In a large filament printer, the electrical plate stands upright in a cool side bay, held on six supports off the 1 mm steel wall that closes off the 70 °C chamber; design that support. Measured out from the wall there are 19 mm of foam with a 20 mm hole round each support, then screws that stand up to 3 mm out of the plate's back, then the 4 mm aluminium plate with 6.6 mm holes, which must come off from its front while the wall stays unpierced. The plate weighs about 15 kg with its devices, so each support carries 15 x 9.81 / 6 = 25 N downward, and 900 are needed a year.

The support has to hold a plate and the screws behind it clear of foam, on a thin wall that may not be drilled. A piece sawn from 12 mm round S235 bar does this, as it can be welded straight to the steel wall. Its length of 24 mm passes the 19 mm foam and leaves 5 mm behind the plate, so the 3 mm of screw clear the foam by 2 mm. In the 20 mm foam hole it has 4 mm of room all round.

The M5 thread is tapped from the plate's end, so the plate comes off from the front. An M5 screw has 1.6 mm of play in the 6.6 mm holes, which takes up the error of welded positions. The thread is 15 mm deep, and the last 9 mm stay solid, so the full section meets the wall. There the stress is only 25 N x 26 mm / 170 mm³ = 3.8 MPa.

The part in build123d (millimetres):

```python
"""Plate boss."""

from build123d import *

BOSS_D, BOSS_L = 12, 15
PANEL_BOSS_L = 24
XP = (1, 0, 0)
YP = (0, 1, 0)
UP = (0, 0, 1)
DOWN = (0, 0, -1)
CUT = Mode.SUBTRACT
ON_BASE = (Align.CENTER, Align.CENTER, Align.MIN)


def at(point, way=UP, across=None):
    """The place at a point, with its z axis along way and its x axis along across."""
    return Location(Plane(origin=point, x_dir=across or (YP if way[0] else XP), z_dir=way))


def boss(d, length, points=((0, 0, 0),), way=UP, mode=Mode.ADD):
    with Locations(*[at(p, way) for p in points]):
        Cylinder(d / 2, length, align=ON_BASE, mode=mode)


def drill(d, depth, points=((0, 0, 0),), way=UP):
    boss(d, depth, points, way, CUT)


with BuildPart() as p:
    boss(BOSS_D, PANEL_BOSS_L)
    drill(5, BOSS_L, [(0, 0, PANEL_BOSS_L)], DOWN)

result = p.part
```
